- Lets the operator turn a small mill's cross screw by hand when the power is off, and also holds that screw endways against its bearing.
- Shaft: trapezoidal screw, 7.95 over the crests, 2 lead, 33 % efficient. It ends 28.5 mm outside the bearing's face, which is the datum.
- Bearing: 608, inner ring 12.5 across; touch nothing else of it.
- A fixed retainer with a 19.5 hole reaches to 3.5 mm.
- A card dial, 54 across and 0.5 thick, turns with the hub just outside the retainer.
- By hand: move the axis against 300 N with finger force.
- By motor: thrust up to 450 N.
- It spins in the open at up to 600 rpm, so no sharp edges.
- One piece.

Moving 300 N takes 300 x 2 / (2π x 0.33) = 290 N mm. Two ears, 50 mm over their ends, let the fingers push about 40 mm apart, so each pushes with about 7 N.

The ears are 11 mm wide and 7 mm thick, and run into the 22 mm boss with 3.5 mm fillets. Aluminium is light on the screw's end and easy to mill as a single piece; tumbling takes the edges off.

The nose is 12 mm across, to press on the inner ring only, and 4.5 mm long. With the dial against the ears' back, 0.5 mm stays clear of the retainer.

An M4 set screw goes in at right angles to the ears, where a key has free access. The 7 mm wall hides its 6 mm length. Its grip at 450 N is to be tested. Each ear has a 3 mm hole, and two small dogs stand on the boss's face.

The model, in CadQuery:

```python
"""Hand hub. Two ears to turn the X screw by hand; its nose bears on the inner ring."""

import cadquery as cq

SCREW_BEARING = (8, 12.5, 22, 7)  # 608: bore, inner ring, outside, width
COLLAR_D = 22
NOSE_D = 12
LEAD_IN = 0.4
HUB_NOSE, HUB_EAR_T, HUB_BOSS_T, HUB_SPAN, HUB_EAR_W, HUB_FILLET = 4.5, 7, 11, 50, 11, 3.5
HUB_EAR_HOLE, HUB_DOG_D, HUB_DOG_R, HUB_DOG_H = 19, 3.5, 8, 2.5
SIDES = (1, -1)

nose = cq.Workplane("XY").circle(NOSE_D / 2).extrude(HUB_NOSE)

base = cq.Workplane("XY", origin=(0, 0, HUB_NOSE))
ears = (
    base.circle(COLLAR_D / 2).extrude(HUB_EAR_T)
    .union(base.slot2D(HUB_SPAN, HUB_EAR_W).extrude(HUB_EAR_T))
    .edges("|Z")
    .edges(cq.selectors.BoxSelector(
        (-COLLAR_D / 2, -COLLAR_D / 2, 0),
        (COLLAR_D / 2, COLLAR_D / 2, HUB_NOSE + HUB_BOSS_T),
    ))
    .fillet(HUB_FILLET)
)
boss = base.circle(COLLAR_D / 2).extrude(HUB_BOSS_T)
dogs = (
    base.workplane(offset=HUB_BOSS_T)
    .pushPoints([(k * HUB_DOG_R, 0) for k in SIDES])
    .circle(HUB_DOG_D / 2)
    .extrude(HUB_DOG_H)
)

bore = cq.Workplane("XY").circle(SCREW_BEARING[0] / 2).extrude(HUB_NOSE + HUB_BOSS_T)
ear_holes = (
    base.pushPoints([(k * HUB_EAR_HOLE, 0) for k in SIDES])
    .circle(3 / 2)
    .extrude(HUB_EAR_T)
)
set_screw_hole = (
    cq.Workplane("XZ", origin=(0, COLLAR_D / 2, HUB_NOSE + HUB_BOSS_T / 2))
    .circle(4 / 2)
    .extrude(COLLAR_D / 2)
)

result = (
    ears.union(boss)
    .union(nose)
    .union(dogs)
    .cut(bore)
    .faces("<Z")
    .edges(cq.selectors.RadiusNthSelector(0))
    .chamfer(LEAD_IN)
    .cut(ear_holes)
    .cut(set_screw_hole)
)
```
